A robot's lower back needs a cover that also carries its controls, motion computer and cooling fans. Datum: midway between two M3 threads, x ±80, in the frame's rear face; y back, z up.

- Battery door: starts at z 17, 204 mm wide, back face at y 82. It opens alone.
- Belly cover: meets this one at y -32. Back cover: ends at about z -46, beside the door's width.
- Waist sleeve: fabric hem from z -80 to -74, to be taped inside.
- Panel controls with 16 mm threads at z -9: stop at x 0, others at x 32, -32 and -60.
- Computer, 72 × 74 × 24 mm: M3 threads at (28, -41) and (-28, -99).
- Two 40 mm fans centred at x ±60, z -69, with screws at (16, 16) and (-16, -16) from each centre. They blow outward.
- Load: a 100 N slap on the stop button.
- 50 a year.

The battery door stands 82 mm behind the frame, so I carry its hump on downward, 204 mm wide. The space inside holds the computer and fans, and its flat back takes the controls. The top edge stops 0.6 mm below the door, which opens on its own.

All this is one shell of 2.5 mm, printed in PA12 powder and painted. A mould for 50 a year would cost more than it saves.

Two 10 mm posts run from the back face to the frame. Their 6.5 mm wells end on a 2.5 mm floor, so short M3 screws hold the cover. The stop button lies midway between the posts and near the free top edge, so 100 N make the 2.5 mm back bend over 160 mm. Plain, it would be too weak: a strip 50 mm wide, held fast at both posts, would give 100 × 160³ / (192 × 1700 × 65) = 19 mm, with about 57 MPa beside the button's hole, where printed PA12 bears some 48. So two ribs inside, 3 mm thick and 12 mm deep, run from side wall to side wall at z 6 and -24, clear of the controls' nuts, and short webs tie both to the posts. Each rib takes 50 N over 160 mm and, with 17 mm of the back's width, gives 50 × 160³ / (48 × 1700 × 1480) = 1.7 mm at about 13 MPa; how far the back really gives is to be tested.

The controls pass through 16.4 mm holes. Each fan blows through five slots 4 mm wide, 20 to 36 mm high to follow its circle. A ledge 6 mm high inside the lower edge takes the sleeve's hem. It lies 29.5 mm in front of the ribs, so the 24 mm computer passes between them from above.

CAD program (build123d, mm):

```python
"""Loin cover, drawn where it sits on the robot: the brief's datum lies at (0, 62, 1229)."""

import functools
import math
from build123d import *

CLEAR = {2: 2.4, 2.5: 2.9, 3: 3.4, 4: 4.5, 5: 5.5, 6: 6.6}  # ISO 273, medium series
CAGE_BACK = 54
CAGE_PLATE = 8
FAN_X, FAN_Z, FAN_SCREWS = 60, 1160, [(16, 16), (-16, -16)]
BUTTONS, BUTTON_Z = {"Stop button": 0, "Power button": 32, "Reset button": -32, "Charge socket": -60}, 1220
MOTION_SCREWS = [(28, 1188), (-28, 1130)]
WALL, SEAM, GLUE_GAP = 2.5, 0.6, 0.1
HEM = 6
FAR = 400  # reach of cutters that pass right through
POST = 8
WELL = 6.5
FLOOR = 2.5
TORSO_SPLIT = 30
LOIN_POSTS = [(80, 1229), (-80, 1229)]
PACK_Y, PACK_X, PACK_Z = 144, 102, (1112, 1246, 1454)
BACK_RIB, BACK_RIB_Y, BACK_RIB_Z = 3, PACK_Y - WALL - 12, (1205, 1235)  # thickness, inner edge and heights of the ribs that carry a slap on the stop button
TORSO_SKIN = [(1092, -112, 112, -106, 94, 2.7, 0.04), (1130, -127, 127, -118, 102, 2.9, 0.08), (1165, -136, 136, -132, 105, 3.2, 0.12), (1245, -141, 141, -150, 108, 3.6, 0.17), (1325, -143, 143, -158, 110, 3.8, 0.19),
              (1380, -143, 143, -152, 113, 3.6, 0.18), (1425, -141, 141, -137, 112, 3.3, 0.15), (1462, -138, 138, -112, 107, 3, 0.12), (1490, -129, 129, -78, 96, 2.7, 0.08), (1508, -103, 103, -50, 82, 2.4, 0.04), (1520, -62, 62, -25, 60, 2.2, 0)]
WAIST_SKIN = [(964, -112, 112, -101, 108, 2.5, 0), (1000, -113, 113, -97, 108, 2.5, 0), (1025, -110, 110, -92, 102, 2.6, 0), (1062, -105, 105, -84, 98, 2.7, 0), (1095, -106, 106, -90, 88, 2.7, 0), (1155, -114, 114, -104, 92, 2.7, 0)]
CHEST_RIM = [(0, 1241), (21, 1247), (34, 1249), (44, 1234), (57, 1209), (78, 1188), (98, 1182), (125, 1184), (180, 1190)]
BELLY_RIM = [(0, 1099), (28, 1101), (48, 1115), (76, 1137), (100, 1146), (125, 1128), (180, 1112)]


def section(z, x0, x1, y0, y1, fullness, taper):
    """A closed outline at height z: an ellipse at fullness 2, nearly square at 6."""
    points = []
    for k in range(28):
        s, c = math.sin(k * math.tau / 28), math.cos(k * math.tau / 28)
        r = (abs(s) ** fullness + abs(c) ** fullness) ** (-1 / fullness)
        points.append(((x0 + x1 + (x1 - x0) * r * s * (1 + taper * r * c)) / 2, (y0 + y1 + (y1 - y0) * r * c) / 2, z))
    return Wire([Edge.make_spline(points, periodic=True, parameters=list(range(29)))])


def even(rows, count):
    """Rows at even steps, on smooth curves through the given ones."""
    steps = [math.hypot(b[0] - a[0], max(abs(v - u) for u, v in zip(a[1:5], b[1:5]))) for a, b in zip(rows, rows[1:])]
    rates = [[(v - u) / h for u, v in zip(a, b)] for a, b, h in zip(rows, rows[1:], steps)]
    slopes = [rates[0], *([2 * p * q / (p + q) if p * q > 0 else 0 for p, q in zip(a, b)] for a, b in zip(rates, rates[1:])), rates[-1]]
    out = []
    for i in range(count):
        s, k = i * sum(steps) / (count - 1), 0
        while k < len(steps) - 1 and s > steps[k]:
            s, k = s - steps[k], k + 1
        t, h = s / steps[k], steps[k]
        out.append([(1 + 2 * t) * (1 - t) ** 2 * a + t * (1 - t) ** 2 * h * p + t * t * (3 - 2 * t) * b + t * t * (t - 1) * h * q for a, b, p, q in zip(rows[k], rows[k + 1], slopes[k], slopes[k + 1])])
    return out


def skin(rows, inset=0.0, shut=(False, False), run_out=0.5):
    """A smooth solid through the rows. With inset, the room inside it, which runs out through each end that isn't shut."""
    rows = even(rows, 24)
    rows = [rows[0], *([(u + 2 * v + w) / 4 for u, v, w in zip(*three)] for three in zip(rows, rows[1:], rows[2:])), rows[-1]]
    if inset:
        inner = []
        for k, row in enumerate(rows):
            a, b = rows[max(k - 1, 0)], rows[min(k + 1, len(rows) - 1)]
            slopes = [(b[i] - a[i]) / (b[0] - a[0]) * (-1 if i % 2 else 1) for i in range(1, 5)]
            mean = sum(slopes) / 4
            rise = inset * mean / math.hypot(1, mean)
            sides = [row[i] + (inset * math.hypot(1, s) - s * rise) * (1 if i % 2 else -1) for i, s in zip(range(1, 5), slopes)]
            inner.append([row[0] + rise, *sides, *row[5:]])
        for k, way in ((0, -1), (-1, 1)):
            z = rows[k][0] + way * (-inset if shut[k] else run_out)
            end, near = inner[k], inner[k - way]
            inner[k] = [z, *end[1:]] if shut[k] and abs(z - end[0]) < 1 else [u + (v - u) * (z - end[0]) / (near[0] - end[0]) for u, v in zip(end, near)]
        rows = inner
    return Solid.make_loft([section(*row) for row in rows])


def beyond(rim, way, shift=0.0, inner=12):
    """All that lies above (way 1) or below (way -1) a wavy edge round the z axis. An edge given from 0 to 180 degrees is symmetric."""
    if rim[0][0] == 0:
        rim = [(-a, z) for a, z in reversed(rim[1:-1])] + rim
    rim = [(a + turn, z) for turn in (-360, 0, 360, 720) for a, z in rim]
    rates = [(b[1] - a[1]) / (b[0] - a[0]) for a, b in zip(rim, rim[1:])]
    slopes = [0, *(2 * p * q / (p + q) if p * q > 0 else 0 for p, q in zip(rates, rates[1:])), 0]
    heights = []
    for angle in range(180, 540, 6):
        k = max(i for i, (a, _) in enumerate(rim) if a <= angle)
        h = rim[k + 1][0] - rim[k][0]
        t = (angle - rim[k][0]) / h
        heights.append((angle - 89, shift + rim[k][1] + (rim[k + 1][1] - rim[k][1]) * t * t * (3 - 2 * t) + h * t * (1 - t) * ((1 - t) * slopes[k] - t * slopes[k + 1])))
    edges = [Edge.make_spline([(*polar(r, a - 1), z) for a, z in heights], periodic=True, parameters=list(range(61))) for r in (inner, FAR / 2)]
    return Solid.extrude(Face.make_surface_from_curves(*edges), Vector(0, 0, way * FAR))


def outline(corners, plane=Plane.XY):
    """A flat face through corners (u, v), or (u, v, radius) where they are rounded."""
    points, edges, ends = [Vector(*c[:2]) for c in corners], [], []
    for k, corner in enumerate(corners):
        p, radius = points[k], corner[2] if len(corner) > 2 else 0
        a, b = (points[k - 1] - p).normalized(), (points[(k + 1) % len(points)] - p).normalized()
        half = math.acos(max(-1.0, min(1.0, a.dot(b)))) / 2
        leg = radius / math.tan(half)
        ends.append((p + a * leg, p + b * leg))
        if radius:
            edges.append(Edge.make_three_point_arc(p + a * leg, p + (a + b).normalized() * (radius / math.sin(half) - radius), p + b * leg))
    edges += [Edge.make_line(a[1], b[0]) for a, b in zip(ends, ends[1:] + ends[:1]) if (a[1] - b[0]).length > 1e-6]
    return plane * Face(Wire(edges))


def across(axis, at):
    """The plane square to an axis: on x it is drawn in (y, z), on y in (x, z), on z in (x, y)."""
    return {"x": Plane.YZ.offset(at), "y": Plane.XZ.offset(-at), "z": Plane.XY.offset(at)}[axis]


def prism(axis, start, end, corners, grow=0.0):
    """An outline drawn out along an axis from start to end, larger all round by grow."""
    face = outline(corners, across(axis, start))
    if grow:
        face = Face(face.outer_wire().offset_2d(grow, kind=Kind.INTERSECTION))
    return Solid.extrude(face, Vector(*((end - start) * (a == axis) for a in "xyz")))


def rod(axis, start, end, d, u=0.0, v=0.0):
    """A cylinder along an axis from start to end, at (u, v) across it."""
    way = Vector(*((end - start) * (a == axis) for a in "xyz"))
    return Solid.make_cylinder(d / 2, way.length, Plane(across(axis, start).from_local_coords((u, v)), z_dir=way))


def block(x0, x1, y0, y1, z0, z1):
    return Solid.make_box(abs(x1 - x0), abs(y1 - y0), abs(z1 - z0), Plane((min(x0, x1), min(y0, y1), min(z0, z1))))


def polar(radius, angle):
    return radius * math.cos(math.radians(angle)), radius * math.sin(math.radians(angle))


def both_sides(half):
    """An outline that is symmetric about u = 0, from its corners at u > 0."""
    return [*half, *((-c[0], *c[1:]) for c in reversed(half))]


def cut(*tools):
    add(list(tools), mode=Mode.SUBTRACT)


def posts(spots, y, way, d=POST):
    return [rod("y", y, y + way * FAR, d, x, z) for x, z in spots]


def wells(spots, y, way):
    """Recessed holes for screws whose bosses bear on a face at y."""
    return [rod("y", y, y + way * FAR, CLEAR[3], x, z) for x, z in spots] + posts(spots, y + way * FLOOR, way, WELL)


def hem_ledge(rows, top, reach):
    """A ledge inside a cover, to which the hem of a fabric sleeve is taped; reach is (x0, x1, y0, y1)."""
    return block(*reach, top - HEM, top).cut(skin(rows, -GLUE_GAP))


@functools.cache
def torso_skin(inset=0.0):
    return skin(TORSO_SKIN, inset)


def pack_body(inset=0.0):
    """The whole hump on the back, which the battery door and this cover share. With inset, the room inside it."""
    x, y, (low, _, high) = PACK_X - inset, PACK_Y - inset, PACK_Z
    return prism("z", low + inset, high - inset, both_sides([(x, 70), (x, y, 18 - inset)]))


face = CAGE_BACK + CAGE_PLATE
hump = block(-FAR, FAR, 0, FAR, 1000, PACK_Z[1] - SEAM)
back_ribs = [block(-PACK_X, PACK_X, BACK_RIB_Y, PACK_Y, z - BACK_RIB / 2, z + BACK_RIB / 2) for z in BACK_RIB_Z]
back_ribs += [block(x - BACK_RIB / 2, x + BACK_RIB / 2, BACK_RIB_Y, PACK_Y, *BACK_RIB_Z) for x, _ in LOIN_POSTS]  # webs that tie both ribs to the posts
with BuildPart() as part:
    add(torso_skin() & block(-FAR, FAR, TORSO_SPLIT + SEAM / 2, FAR, 1000, 1270))
    cut(beyond(CHEST_RIM, 1, -SEAM / 2))
    cut(beyond(BELLY_RIM, -1, 0.5))
    add(pack_body() & hump)
    add([rod("y", face, PACK_Y - 8, POST + 2, x, z) for x, z in LOIN_POSTS])
    cut(torso_skin(WALL).cut(*(block(s * (PACK_X - WALL), s * PACK_X, 70, FAR, 1000, 1150) for s in (1, -1))).fuse(pack_body(WALL)).cut(*posts(LOIN_POSTS, face, 1, POST + 2), *back_ribs, hem_ledge(WAIST_SKIN, WAIST_SKIN[-1][0], (-FAR, FAR, 0, 100))))
    cut(*wells(LOIN_POSTS, face, 1), *(rod("y", 130, FAR, 16.4, x, BUTTON_Z) for x in BUTTONS.values()))
    cut(*(block(s * FAN_X + x - 2, s * FAN_X + x + 2, 130, FAR, FAN_Z - h, FAN_Z + h) for s in (1, -1) for x, h in ((-14, 10), (-7, 16), (0, 18), (7, 16), (14, 10))))  # air outlets
    cut(*(rod("y", 130, FAR, CLEAR[3], x, z) for x, z in MOTION_SCREWS + [(s * FAN_X + x, FAN_Z + z) for s in (1, -1) for x, z in FAN_SCREWS]))

result = part.part
```
